A fork truck's load-carrying leg hangs on a tube outside the body, while the lifting mast stands inside. This plate joins the two through the body's side wall.

- Datum: x from the tubes' front face, z from the floor.
- Inside, a 150 × 50 × 8 tube ends on it; outside, a 150 × 50 × 10 tube, its end bevelled all round and welded through. Both lie at x 0 to 150, z 26 to 76.
- A mast channel, x 0 to 117, stands on the inner tube with its back flat against the plate.
- A 10 mm gusset meets the outer face at x 75 to 85, from z 76 up.
- The 6 mm side wall is welded round it, flush inside.
- It passes 6.3 kN m of twist about the tubes' axis, at every lift.
- Nothing below z 15 or ahead of x 0.
- Indoor use; 400 a year.

The twist acts in the plate's own plane, so a flat piece is enough if it is thick and long. I take 15 mm S355, laser-cut, with no machining.

It runs from x 0 to 172 and from z 20 to 130. At the tubes' upper face the full length works: 6.3 × 10⁶ / (15 × 172² / 6) = 85 MPa, even if the mast's own seam to the tube takes nothing. The 54 mm above the tubes give the mast's back and the gusset a length of seam to bring their load in.

The edges stand 6 below the tubes and 22 behind them, which leaves room for fillets there. In front the plate is flush, since nothing may stand ahead of the tubes.

The upper rear edge slopes, and its two corners have 20 mm radii, so the side wall's seam runs round without a sharp turn. The lower corners have 5 mm.

The model, in CadQuery:

```python
"""Root plate. Let into a side plate, between outrigger and cross tube: it turns the mast's moment into the outrigger's torsion. Here the tubes' front face is at x = 3; z = 0 is the floor."""

import cadquery as cq

PANEL_T = 3
CROSS_W = 150
CROSS_H = 50
LEG_TOP = 76
CROSS_LOW = LEG_TOP - CROSS_H
CROSS_END = PANEL_T + CROSS_W
ROOT_T, ROOT_LOW, ROOT_TOP, ROOT_END = 15, CROSS_LOW - 6, 130, CROSS_END + 22  # the thick corner of each side plate; its edges leave room for fillets

plate = (
    cq.Workplane("XZ")
    .polyline([
        (PANEL_T, ROOT_TOP),
        (CROSS_END - 30, ROOT_TOP),
        (ROOT_END, LEG_TOP + 12),
        (ROOT_END, ROOT_LOW),
        (PANEL_T, ROOT_LOW),
    ])
    .close()
    .extrude(-ROOT_T)
    .edges("|Y and (not (<X or <Z))")
    .fillet(20)
    .edges("|Y and <Z")
    .fillet(5)
)

result = plate
```
